A servo motor's stator ring is made of twelve equal wound teeth, each a 64 mm stack of sheets. Design the sheet.

- Housing bore 90 mm (89.965 to 90.000); the stator must stay tight in it up to 120 °C. The housing is aluminium.
- Rotor 52.8 mm across, ten poles, up to 6,000 rpm; air gap 0.6 mm.
- Each tooth carries 0.7 mWb and holds 36 turns of wire, 1.1 mm over its enamel, on 0.25 mm liners.
- An end cap's peg, just under 2 mm thick, enters at radius 41.3 mm on the tooth's centreline.
- A 4 mm radial pin, a slotted spring pin that gives, reaches in to radius 43.7 mm on the same line.
- Stacks must hold together while they are wound. Neighbours are then seam-welded at the back, with no bead above the outside diameter.
- 10,000 motors a year, 1,536 sheets in each.

Fifteen million sheets a year mean a progressive die. Ten poles at 6,000 rpm give 500 Hz, which speaks for thin electrical steel. The 1,536 sheets make it 0.5 mm, 128 to a stack; its eddy loss is about twice that of 0.35 mm sheet, which would take 183 to a stack.

The tooth is 7.6 mm wide: 0.7 mWb over 7.6 × 64 mm is 1.4 T. The yoke is 5.5 mm deep behind the tooth and 3.55 mm at the joint's weld relief, where half the flux makes 1.5 T. Little flux crosses the yoke on the tooth's centreline, so the 2 mm peg hole and the 4 mm wide pin groove both stand there.

The back is 90.09 mm in diameter. Aluminium outgrows steel by about 0.0009 mm per kelvin at this size, so 0.09 mm lasts for 100 K. In the widest bore nothing is then left at 120 °C, so 90.09 mm is the least that the ring may measure; a retaining compound on its back is the reserve. A tapered tongue, 0.8 mm high, enters the next sheet's groove with 0.02 mm of play and lines up the ring. Reliefs 0.6 mm deep at the back corners keep the weld bead below the fit. Two half-sheared pegs, 0.25 mm high, lock each sheet to the next in the die. On every sheet, they would lock each stack to the next one too. So one sheet in 128, the one whose pegs would stand out of the stack's end, has 2 mm holes right through in their place, pierced by two punches in the die that act on that sheet alone. The pegs of the sheet beside it, 2.02 mm at the root, still grip in these holes. The program draws both sheets; its result is the common one, with pegs.

The part in FreeCAD (millimetres):

```python
"""Stator lamination."""

import math

import FreeCAD as App
import Part
from FreeCAD import Vector

PIN_D = 4
SLOTS, STATOR_D, BORE_D, STATOR_SHRINK = 12, 90, 54, 0.09  # in a bore of M7: tight to 120 C, and bonded as well
LAMINATION_T = 0.5
HALF_SLOT = 180 / SLOTS
TOOTH_HALF, YOKE_X, TIP_X, TIP_SLOPE, TIP_BACK, TIP_HALF = 3.8, 39.5, 28.7, 60, 2.9, 6.1
SLOT_CORNER = 0.8
PEG_X = 41.3
PEG_HOLE = 2
PIN_GROOVE = (PIN_D, 1.6)
VEE_AT, VEE, VEE_PLAY = 42.65, (1.8, 1, 0.8), 0.02  # tongue and groove in the joint faces: width at root and tip, and height
WELD_RELIEF = (1.6, 0.6)  # radius and depth; the seam's bead stays under the stator's back
INTERLOCK, INTERLOCK_X = (2, 0.25, 0.02), (31, 37)  # half-sheared pegs that stack the sheets in the die: diameter, height, interference
INTERLOCK_ROLL = 0.03  # the punch rolls the edge over, which leads each peg into its pit
Z = Vector(0, 0, 1)


def polar(r, angle):
    return r * math.cos(math.radians(angle)), r * math.sin(math.radians(angle))


def outline(points):
    """A face through (x, y) or (x, y, corner radius)."""
    corners = [Vector(p[0], p[1], 0) for p in points]
    edges, ends = [], []
    for i, corner in enumerate(corners):
        start = end = corner
        if len(points[i]) == 3:
            radius = points[i][2]
            before = (corners[i - 1] - corner).normalize()
            after = (corners[(i + 1) % len(corners)] - corner).normalize()
            half = before.getAngle(after) / 2
            reach = radius / math.tan(half)
            start, end = corner + before * reach, corner + after * reach
            middle = corner + (before + after).normalize() * (radius / math.sin(half) - radius)
            edges.append(Part.Arc(start, middle, end).toShape())
        ends.append((start, end))
    edges += [Part.makeLine(ends[i - 1][1], ends[i][0]) for i in range(len(ends))]
    return Part.Face(Part.Wire(Part.sortEdges(edges)[0]))


def sheet_of(face):
    return face.extrude(Z * LAMINATION_T)


def disc(r, x=0, y=0):
    return Part.makeCylinder(r, LAMINATION_T, Vector(x, y, 0))


def interlock(x):
    """The pit that a half-shear leaves under a sheet, and the peg that it raises on top."""
    d, height, tight = INTERLOCK
    pit_r, peg_r = d / 2, (d + tight) / 2
    pit = Part.makeCone(pit_r, pit_r - INTERLOCK_ROLL, height, Vector(x, 0, 0))
    peg = Part.makeCone(peg_r, peg_r - INTERLOCK_ROLL, height, Vector(x, 0, LAMINATION_T))
    return pit, peg


def vee(play, angle):
    """The tongue, or with play its groove, on the joint face at this angle."""
    root, tip, height = VEE[0] / 2 + play, VEE[1] / 2 + play, VEE[2] + play
    face = outline([(VEE_AT - root, 0), (VEE_AT + root, 0), (VEE_AT + tip, height), (VEE_AT - tip, height)])
    return sheet_of(face).rotated(Vector(0, 0, 0), Z, angle)


def stator_sheet():
    """One tooth with its share of the yoke; X is radial."""
    back, slope = (STATOR_D + STATOR_SHRINK) / 2, math.tan(math.radians(HALF_SLOT))
    tip_x, tip_y = polar(TIP_BACK, TIP_SLOPE)
    side = [(BORE_D / 2 - 1.5, TIP_HALF - 0.2), (TIP_X - tip_x, TOOTH_HALF + tip_y, 0.3), (TIP_X, TOOTH_HALF, SLOT_CORNER), (YOKE_X, TOOTH_HALF, SLOT_CORNER),
            (YOKE_X, YOKE_X * slope), (back + 1, (back + 1) * slope)]
    sheet = sheet_of(outline(side + [(x, -y, *r) for x, y, *r in side[::-1]]))
    sheet = sheet.common(disc(back)).cut(disc(BORE_D / 2))
    sheet = sheet.fuse(vee(0, HALF_SLOT)).removeSplitter()
    sheet = sheet.cut(vee(VEE_PLAY, -HALF_SLOT))
    for angle in (HALF_SLOT, -HALF_SLOT):
        sheet = sheet.cut(disc(WELD_RELIEF[0], *polar(back + WELD_RELIEF[0] - WELD_RELIEF[1], angle)))
    half, depth = PIN_GROOVE[0] / 2, PIN_GROOVE[1]
    groove = outline([(back - depth, -half, 0.3), (back + depth, -half, 0.3), (back + depth, half, 0.3), (back - depth, half, 0.3)])
    sheet = sheet.cut(sheet_of(groove))
    return sheet.cut(disc(PEG_HOLE / 2, PEG_X)).removeSplitter()


lamination = stator_sheet()
for x in INTERLOCK_X:
    pit, peg = interlock(x)
    lamination = lamination.cut(pit).fuse(peg)

result = lamination.removeSplitter()
Part.show(result)
```
